Design the gear on the motor shaft of a small dosing drive. It turns a brass nut with 14 teeth of module 0.5, 20° pressure angle, each thinned by 0.06 mm; the shafts are 7.33 mm apart. Counting up from the floor of the gear space, the nut's teeth run from 0.5 to 5 mm and the ceiling is at 5.5 mm. The motor shaft comes down through the ceiling to 0.4 mm and is 3 mm across, with a flat that leaves 2.5 mm. The motor runs at up to 1,200 rpm, gives 25 N mm at its current limit and could stall at 50. The gears are greased, and the drive reverses at every stroke. Yearly need: 12,000.

With module 0.5 and 14 teeth opposite, the 7.33 mm centres call for 15 teeth: the pitch circles then need 7.25 mm, and the other 0.08 mm is room to run. I thin these teeth by 0.06 mm as well, which brings the backlash to about 0.18 mm.

Acetal runs quietly on brass and is moulded complete with its bore. At the current limit the tooth force is 25/3.75 = 6.7 N. Over 4.3 mm of shared face that is about 11 MPa at the tooth root, and about 21 MPa at stall, which acetal bears.

The gear is 4.5 mm long, which leaves 1 mm of the space for end clearance. Its D-shaped bore is 0.04 mm under the shaft, so it presses on and the flat takes the torque. Between bore and tooth roots there is 1.6 mm of material.

The model, in CadQuery:

```python
"""Pinion. z = 0 is its lower end, which sits 0.7 mm above the floor of the gear space."""

import math
import cadquery as cq

MODULE = 0.5
PINION_TEETH = 15
BACKLASH = 0.06
MOTOR_SHAFT = 3
MOTOR_FLAT = 2.5
PINION_H = 4.5


def gear(teeth):
    """The outline of an involute spur gear, with a tooth on +x."""
    pitch, pressure = MODULE * teeth / 2, math.radians(20)
    base, tip, root = pitch * math.cos(pressure), pitch + MODULE, pitch - 1.25 * MODULE

    def involute(r):
        a = math.acos(min(base / r, 1))
        return math.tan(a) - a

    def half(r):
        return (math.pi * MODULE / 2 - BACKLASH) / pitch / 2 + involute(pitch) - involute(r)

    def at(r, side, k):
        angle = 2 * math.pi * k / teeth + side * half(r)
        return (r * math.cos(angle), r * math.sin(angle))

    radii = [base + (tip - base) * (k / 4) ** 1.5 for k in range(5)]
    outline = cq.Workplane("XY").moveTo(*at(root, -1, 0))
    for k in range(teeth):
        if k > 0:
            outline = outline.lineTo(*at(root, -1, k))
        outline = (
            outline.lineTo(*at(base, -1, k))
            .spline([at(r, -1, k) for r in radii[1:]], includeCurrent=True)
            .lineTo(*at(tip, 1, k))
            .spline([at(r, 1, k) for r in radii[-2::-1]], includeCurrent=True)
            .lineTo(*at(root, 1, k))
        )
    return outline.close()


def d_shaft(d, flat, length):
    """A shaft with its flat toward +y."""
    r, y = d / 2, flat - d / 2
    x = math.sqrt(r**2 - y**2)
    return cq.Workplane("XY").moveTo(x, y).threePointArc((0, -r), (-x, y)).close().extrude(length)


pinion = (
    gear(PINION_TEETH)
    .extrude(PINION_H)
    .rotate((0, 0, 0), (0, 0, 1), 90)
    .cut(d_shaft(MOTOR_SHAFT - 0.04, MOTOR_FLAT - 0.04, PINION_H))
)

result = pinion
```
